- Hinge pin between a balancing cylinder's rod eye and a robot's link arm. Fitted and drawn from one side, on site.
- Datum: the floor of the keeper's recess, 12 deep in the outer face of the link arm's ear; depth z runs inward.
- Ear: bore 70 from z = 0 to 63.
- Hub behind it: blind bore of 50.06 from z = 143 to 188.
- Between them a roller bearing, 50 × 80 × 40, centred at z = 103. Nothing can reach in to back its inner ring, so no pressing force may pass through its rollers.
- A keeper disc covers the outer end and is held to the pin by three M6 screws on radius 16.
- Pull across the pin: up to 94 kN, at the bearing.
- Dust and damp. 1,500 a year.

The pin goes in from the ear, so it steps down inward: 69.94 mm in the ear, 58 between, and 49.99 through the bearing and into the hub. The last step is a slip fit, so it passes the bearing by hand. Because the ring may then creep on it, the journal is induction-hardened and ground.

The 58 mm step ends at z = 83, at the bearing's side, and keeps its inner ring from creeping outward. A relief there, 0.5 deep with a 1.5 mm radius, lets the grinding wheel run out and softens the corner.

Taken as a beam on the middles of its two seats, 131 mm apart, the pin sees 94 × 59.5 × 71.5/131 = 3,050 kN mm. On 50 mm that is 249 MPa, which 42CrMo4 bears. Its end stops 6 mm short of the hub's floor, so only the keeper sets its depth. Three M6 threads in the outer face take the keeper's screws.

The part in CadQuery (millimetres):

```python
"""Rod pin. Journal and shoulder are induction-hardened.
Its outer face is at z = 0, the brief's datum, and it lies below: the brief's depth z is -z here."""

import cadquery as cq

LEAD = 0.8  # lead-in chamfer
RING_SLIDE = 0.01
SLIP = 0.06  # clearance of a spigot or plug

LINK_FACE = -510
ROD_Y = -395
ROD_EYE_WIDE = 70
ROD_PIN_D, ROD_PIN_HEAD_D, ROD_PIN_END, EAR_GAP = 50, 70, -312, 5
EAR_INSIDE = ROD_Y - ROD_EYE_WIDE / 2 - EAR_GAP
KEEPER_T = 10
LINK_KEEPER_Y = LINK_FACE + KEEPER_T + 2
ROD_BEARING_WIDE = 40
ROD_PIN_LONG = ROD_PIN_END - 4 - LINK_KEEPER_Y

SCREW_D, SCREW_PITCH, SCREW_TAP_DRILL, SCREW_DEPTH = 6, 1, 5, 14

journal_r, journal_top = (ROD_PIN_D - RING_SLIDE) / 2, LINK_KEEPER_Y - ROD_Y + ROD_BEARING_WIDE / 2
shoulder_r, shoulder_top = (ROD_PIN_D + 8) / 2, LINK_KEEPER_Y - EAR_INSIDE
head_r = (ROD_PIN_HEAD_D - SLIP) / 2
radius, deep, wide = 1.5, 0.5, 4  # the groove at its shoulder: radius, depth, width

part = (
    cq.Workplane("XZ")
    .moveTo(0, -ROD_PIN_LONG)
    .lineTo(journal_r - LEAD, -ROD_PIN_LONG)
    .lineTo(journal_r, -ROD_PIN_LONG + LEAD)
    .lineTo(journal_r, journal_top - wide)
    .lineTo(journal_r - deep, journal_top - wide / 2)
    .lineTo(journal_r - deep, journal_top - radius)
    .tangentArcPoint((radius, radius))
    .lineTo(shoulder_r - LEAD, journal_top)
    .lineTo(shoulder_r, journal_top + LEAD)
    .lineTo(shoulder_r, shoulder_top)
    .lineTo(head_r - LEAD, shoulder_top)
    .lineTo(head_r, shoulder_top + LEAD)
    .lineTo(head_r, -LEAD)
    .lineTo(head_r - LEAD, 0)
    .lineTo(0, 0)
    .close()
    .revolve(360, (0, 0, 0), (0, 1, 0))
)

# tapped holes for the keeper's screws
part = (
    part.copyWorkplane(cq.Workplane("XY"))
    .polarArray(16, 350, 360, 3)
    .cboreHole(SCREW_TAP_DRILL, SCREW_D, SCREW_DEPTH, SCREW_DEPTH + 2.5 * SCREW_PITCH)
)

result = part
```
